This part carries a lamp's head on its tilt joint. Distances run from the pivot axis.

**Joint side.** It turns on a 5 mm sleeve in a 5 mm slot, sharing the width with a 1 mm washer on one side and springs, 1.2 mm fitted, on the other. The slot's floor is 5.8 mm below the pivot. The fork around it has a radius of 6.25 mm, and travel must end just past 90° each way, against that floor.

**Head side.** The head has an 8 mm reamed socket, 16 mm deep, with an 11.5 mm spot face at its mouth. An M3 screw enters 9.5 mm from the mouth, square to the pivot, and must hold the head on and stop it turning. The head's front edge reaches 1 mm nearer the pivot than the spot face, 14.5 mm to one side, and must clear the fork at the stop.

A hand may press with 50 N, 32.5 mm beyond the spot face. 50,000 a year.

What the slot leaves is 5 - 1 - 1.2 = 2.8 mm, so that is the thickness between the flats. The spring force depends on it, which is why both flats are milled from one zero. The rest is turned from C360 brass bar and chrome plated.

The end is rounded at 5.5 mm about a 5.1 mm eye. It clears the floor by 0.3 mm, and its flank meets the floor's edge at 92.75°. The flats run out to 7.2 mm, so the full round starts 0.95 mm outside the fork.

An 11 mm collar seats on the head at 8.8 mm from the pivot. At the stop the head's edge then passes the fork with 0.85 mm to spare; a collar 1 mm closer would let them touch.

The shank is 7.95 mm by 14, a close plug fit, tapped M3 across at 9.5 mm. The screw keys it and pulls it against the socket's wall. A 7.4 mm neck lets the collar seat; 50 × 32.5/39.8 gives 41 MPa there.

CAD program (FreeCAD, mm):

```python
"""Tongue."""

import FreeCAD as App
import Part
from FreeCAD import Vector

RELIEF = 2
SLOT_W = 5
NYLON_T = 1
DISC_SET = 0.6  # 268 N, which gives 0.19 N m of friction when greased
TONGUE_D, TONGUE_EYE = 11, 5.1
FLATS_TO, COLLAR_TO = 7.2, 8.8
SHANK_D, SHANK_L, SHANK_NECK = 7.95, 14, 7.4  # plugs into the housing
CROSS_D = 3
CROSS_AT = 9.5
TONGUE_FROM, TONGUE_TO = NYLON_T - SLOT_W / 2, SLOT_W / 2 - 2 * DISC_SET


def relieved_stud(d, length, neck):
    """A stud that rises from a shoulder on z = 0, with a relief and a lead-in."""
    lead = (d - neck) / 2
    relief = Part.makeCylinder(neck / 2, RELIEF)
    shank = Part.makeCylinder(d / 2, length - RELIEF - lead, Vector(0, 0, RELIEF))
    lead_in = Part.makeCone(d / 2, neck / 2, lead, Vector(0, 0, length - lead))
    return relief.multiFuse([shank, lead_in])


def ball_ended_bar(d, length):
    """A bar from z = 0 to length, which ends in a half ball below z = 0."""
    half_ball = Part.makeSphere(d / 2, Vector(0, 0, 0), Vector(0, 0, 1), -90, 0, 360)
    return Part.makeCylinder(d / 2, length).fuse(half_ball)


flats = [
    Part.makeBox(
        TONGUE_D,
        2 * TONGUE_D,
        2 * TONGUE_D,
        Vector(x, -TONGUE_D, FLATS_TO - 2 * TONGUE_D),
    )
    for x in (TONGUE_FROM - TONGUE_D, TONGUE_TO)
]
eye = Part.makeCylinder(
    TONGUE_EYE / 2, 2 * TONGUE_D, Vector(-TONGUE_D, 0, 0), Vector(1, 0, 0)
)
cross_hole = Part.makeCylinder(
    CROSS_D / 2,
    2 * TONGUE_D,
    Vector(0, -TONGUE_D, COLLAR_TO + CROSS_AT),
    Vector(0, 1, 0),
)

stud = relieved_stud(SHANK_D, SHANK_L, SHANK_NECK)
stud.translate(Vector(0, 0, COLLAR_TO))

tongue = ball_ended_bar(TONGUE_D, COLLAR_TO).fuse(stud).removeSplitter()
for tool in flats + [eye, cross_hole]:
    tongue = tongue.cut(tool)

result = tongue
Part.show(result)
```
